Please design the chassis of a small line-racing robot; we build one a year. Datum: axle line, x forward, y left, z up, in mm.

- Two gearboxes hang below, tops at z = 15, on M3 screws from above at (-32, ±41), (19, ±41) and (-10, ±23).
- Tyres: 44 diameter, inner faces at y = ±50. Their hubs have a lip of 35 diameter that reaches in to y = ±45.5.
- M5 skid screws at (61, 0) and (-32, 0). The front one's lower lock nut, at z = -4.6 to -2.1, needs a spanner from ahead before the sensor strip goes on.
- A wooden arm bolts to an upright face at x = -43: M3 at y = ±43, z = -0.5.
- A sensor strip, 102 wide, is glued to an upright face at x = 69.5, z = -4 to 16.
- Battery ties, 2.5 wide, pass at x = 27.8 and 57.8, y = ±14.
- An 11 mm grommet sits at (36, -33).
- Four 18 mm square adhesive pads sit on top at (57, -40), (57, 46), (-29, -15), (-29, 18).

A hand may lean on it with 100 N. Keep it light.

The neighbours need one level face and two upright ones, so a single sheet with two bends does it all. I laser it from 1.21 mm 5052-H32, which folds at a 1.5 mm inside radius, and no tooling is needed for one piece.

The deck is 102 mm wide, to match the sensor strip. The nose flange reaches down to z = -4 and the tail flange to z = -5.5; both also stiffen the deck across its width.

The tyres rise through the deck, so each side has an arch that flares from 28 to 39 mm. At the tyre's inner face this leaves 3 mm ahead and behind.

Three windows between the pads and screws save about 7 g. A notch 80 mm wide and 8 mm high in the nose flange lets the spanner in. The tail flange is cut away over 70 mm between the arm's screws, again for weight.

The 100 N lean on the windowed deck is still to be tested.

The part in build123d (millimetres):

```python
"""Chassis."""

import math
from build123d import *

RAKE = 7  # the deck leans nose down
SIDES = RIGHT, LEFT = -1, 1
TYRE_D = 44
SHEET, BEND_R = 1.21, 1.5
DECK_W, DECK_UNDER = 102, 15
DECK_TOP = DECK_UNDER + SHEET
NOSE_X, TAIL_X, NOSE_LOW, TAIL_LOW = 69.5, -43, -4, -5.5
ARCH_MOUTH, ARCH_BACK, ARCH_IN, ARCH_R = 39, 28, 38, 2
OUTER_SCREWS_X, DECK_SCREW_HOLE = (-32, 19), 3.2
SKID_X, SKID_HOLE, DOME_R, DOME_CENTRE = 61, 5.2, 3.8, 6.2  # M5 dome nut, DIN 1587
TAIL_SKID_X, TAIL_SKID_GAP = -32, 0.7
NOSE_NOTCH = (80, 8)  # behind the front strip; a spanner reaches the skid's lock nut through it
WIRE_HOLE_AT = (36, -33)
WIRE_HOLE_D = 11
VENTS = {(3, 0): (42, 32, 6), (42, 0): (22, 20, 4), (40, 29): (20, 18, 4)}  # they lighten the deck and air the motors and cells
TAIL_NOTCH, NOTCH_R = (70, 14.5), 4  # lightens the tail flange between the arm's screws
M3_CLEAR = 3.4
INNER_Y, INNER_T, GEAR_ROOM, OUTER_T = 23, 3, 12, 6
ROOM_IN = INNER_Y + INNER_T
ROOM_OUT = ROOM_IN + GEAR_ROOM
PAD_X = -10
PAD_T = 3
DECK_SCREWS = [*[(x, ROOM_OUT + OUTER_T / 2) for x in OUTER_SCREWS_X], (PAD_X, INNER_Y + (INNER_T - PAD_T) / 2)]
ARM_SCREWS = [(-43, -0.5), (43, -0.5)]
CELL_D = 14.5
NOSE_CELLS_X, NOSE_TIE_Y = 42.8, 14  # three cells under the nose bring the centre of mass 11 ahead of the axle
TIE_T = 1
TIE_SLOT = (2, 3.5)
TIE_SLOTS = [(NOSE_CELLS_X + end * (CELL_D + TIE_T / 2), side * NOSE_TIE_Y) for end in (-1, 1) for side in SIDES]
SKIDS = [(x, (DOME_R + gap - TYRE_D / 2 + x * math.sin(math.radians(RAKE))) / math.cos(math.radians(RAKE)) + DOME_CENTRE)
         for x, gap in ((SKID_X, 0), (TAIL_SKID_X, TAIL_SKID_GAP))]


def deck_cutouts():
    """Wheel arches, screw holes and slots of the deck, in plan."""
    with BuildSketch() as cutouts:
        flare = (ARCH_MOUTH - ARCH_BACK) / 2 / (DECK_W / 2 - ARCH_IN)
        past = DECK_W / 2 + ARCH_R
        mouth = ARCH_MOUTH / 2 + flare * ARCH_R
        Polygon((-ARCH_BACK / 2, ARCH_IN), (ARCH_BACK / 2, ARCH_IN), (mouth, past), (-mouth, past), align=None)
        fillet(cutouts.vertices().group_by(Axis.Y)[0], ARCH_R)
        mirror(about=Plane.XZ)
        with Locations([(x, side * y) for x, y in DECK_SCREWS for side in SIDES]):
            Circle(DECK_SCREW_HOLE / 2)
        with Locations(WIRE_HOLE_AT):
            Circle(WIRE_HOLE_D / 2)
        for at, vent in VENTS.items():
            with Locations(at):
                RectangleRounded(*vent)
        with Locations(TIE_SLOTS):
            RectangleRounded(*TIE_SLOT, 0.5)
    return cutouts.sketch


with BuildPart() as chassis:
    with BuildSketch(Plane.XZ) as section:
        Polygon((TAIL_X, TAIL_LOW), (TAIL_X + SHEET, TAIL_LOW), (TAIL_X + SHEET, DECK_UNDER), (NOSE_X - SHEET, DECK_UNDER),
                (NOSE_X - SHEET, NOSE_LOW), (NOSE_X, NOSE_LOW), (NOSE_X, DECK_TOP), (TAIL_X, DECK_TOP), align=None)
        fillet(section.vertices().group_by(Axis.Y)[-2], BEND_R)
        fillet(section.vertices().group_by(Axis.Y)[-1], BEND_R + SHEET)
    extrude(amount=DECK_W / 2, both=True)
    extrude(deck_cutouts(), amount=DECK_TOP, dir=(0, 0, 1), mode=Mode.SUBTRACT)
    with BuildSketch(Plane.YZ.offset(TAIL_X)):
        with Locations(ARM_SCREWS):
            Circle(M3_CLEAR / 2)
        with Locations((0, TAIL_LOW)):
            RectangleRounded(TAIL_NOTCH[0], 2 * TAIL_NOTCH[1], NOTCH_R)
    extrude(amount=SHEET, mode=Mode.SUBTRACT)
    with BuildSketch(Plane.YZ.offset(NOSE_X)):
        with Locations((0, NOSE_LOW)):
            RectangleRounded(NOSE_NOTCH[0], 2 * NOSE_NOTCH[1], NOTCH_R)
    extrude(amount=-SHEET, mode=Mode.SUBTRACT)
    with Locations([(x, 0, DECK_TOP) for x, _ in SKIDS]):
        Hole(SKID_HOLE / 2)

result = chassis.part
```
